A status light on a circuit board has to show through the front of a small housing. Measure from the board's front face. The light sits on that face, and the pipe should start at least 1 mm above it. The housing has a boss on the same axis, with a 2.6 mm bore from 2.4 to 5.0 mm. Beyond it a 1.2 mm hole runs through the wall to 7.0 mm, where the outside surface is.

It must stay put without a further part and mustn't stand proud of the surface. There is no load but handling. Dry rooms, -20 to 65 °C; 60,000 a year.

Clear PC passes the light and is tough enough to be pressed in. The part is a stepped pin 5.1 mm long: a 2.5 mm body that collects the light and a nose of 1.0 to 1.1 mm that enters the wall's hole.

Four crush ribs hold it. Their crests measure 2.69 mm in a 2.6 mm bore, so only narrow ridges are squeezed, which spares the boss from splitting. Crests and bore must each be held to ±0.03 mm: the squeeze then stays between 0.03 and 0.15 mm, while ±0.05 mm on each could leave the pipe 0.01 mm loose. The step between body and nose stops against the wall and sets the depth.

The foot then stands 1.4 mm above the board, and the nose ends 0.5 mm below the outer surface, where fingers don't catch it.

The part in CadQuery (millimetres):

```python
"""Light pipe. Z = 0 is its foot, 1.4 mm above the board's front face, and Z points out through the wall.

DEPTH and PIPE_FOOT are measured from the housing's back, from which the board's front face is at 27.8.
"""

import cadquery as cq

DEPTH = 36
WALL = 2
CHAMFER = 0.3
STRIP_DEEP = 1.2
LIGHT_D = 1.2
PIPE_D = 2.6
PIPE_FOOT = 29.2
CRUSH, CRUSH_W = 0.09, 0.4  # crush ribs: their crests are so much tight, and the land between them as much loose


def ribs(land, crest, count, height, width=CRUSH_W):
    """Ribs along a round section, from Z = 0 up."""
    return (
        cq.Workplane("XY")
        .polarArray(crest / 2, 0, 360, count)
        .rect(crest - land + 0.2, width)
        .extrude(height)
        .intersect(cq.Workplane("XY").circle(crest / 2).extrude(height))
    )


shoulder, r = DEPTH - WALL - STRIP_DEEP - PIPE_FOOT, (PIPE_D - CRUSH) / 2
pipe = (  # four crush ribs hold it in its boss
    cq.Workplane("XZ")
    .polyline([
        (0, 0), (r, 0), (r, shoulder - CHAMFER), (r - CHAMFER, shoulder), (LIGHT_D / 2 - 0.06, shoulder),
        (LIGHT_D / 2 - 0.1, shoulder + WALL - 0.5), (0, shoulder + WALL - 0.5),
    ])
    .close()
    .revolve(360, (0, 0, 0), (0, 1, 0))
    .union(ribs(2 * r, PIPE_D + CRUSH, 4, shoulder - 2 * CHAMFER))
)

result = pipe
```
